A bristle dartboard stays alive only while its fibres are squeezed together. This part does the squeezing, and it is the board's visible outer edge.

It surrounds a sisal bed 20 mm thick, which measures 451.6 mm across when free and must be held at 451 mm. Behind the bed lies an 18 mm MDF disc, 450.2 mm across, to which the part is fixed with flat-head nails, 1.6 x 20 mm. The finished board may be 451 to 458 mm across. Front and rear faces should be flush with bed and disc.

The bed presses outward all round for the board's whole life, and stray darts hit the front edge. The surface should be black. One per board, 6,000 a year.

The band must resist a steady outward push, so it is a closed hoop with no clasp to creep open. DC01 steel strip, 0.8 mm thick and 38 mm wide, is cut flat with its holes, rolled, butt welded and painted. The inside is 451 mm and the outside 452.6 mm, within the standard range.

The bed is 0.6 mm larger than the hoop, so it has to be forced in, and then presses on the steel all round.

Nine nail holes lie 9 mm from the rear edge, at mid-thickness of the MDF, about 158 mm apart. They are 1.8 mm across, so they guide the 1.6 mm nails. With an odd number and one hole at the top, the weld at the bottom falls midway between two holes, 79 mm from each. Neither a hole nor a nail weakens the seam.

CAD program (OpenSCAD, mm):

```openscad
// Rim band. A closed hoop: the strip's ends are butt welded, at the bottom.

$fn = 96;
HOOP_FN = 720;

BED_D = 451;
BAND_T = 0.8;
BED_T = 20;
BACKING_T = 18;
BOARD_D = BED_D + 2 * BAND_T;
BOARD_T = BED_T + BACKING_T;
BAND_NAILS = 9;
BAND_HOLE = 1.8;
BAND_NAIL_Z = -BED_T - BACKING_T / 2;  // the holes guide the nails, which need no pilots

module drill() {
    rotate([0, 90, 0])
        cylinder(d = BAND_HOLE, h = 4 * BAND_T, center = true);
}

module holes() {
    for (i = [0 : BAND_NAILS - 1])
        rotate([0, 0, 90 + i * 360 / BAND_NAILS])
            translate([BOARD_D / 2, 0, BAND_NAIL_Z])
                drill();
}

module band() {
    difference() {
        translate([0, 0, -BOARD_T])
            linear_extrude(height = BOARD_T)
                difference() {
                    circle(d = BOARD_D, $fn = HOOP_FN);
                    circle(d = BED_D, $fn = HOOP_FN);
                }
        holes();
    }
}

band();
```
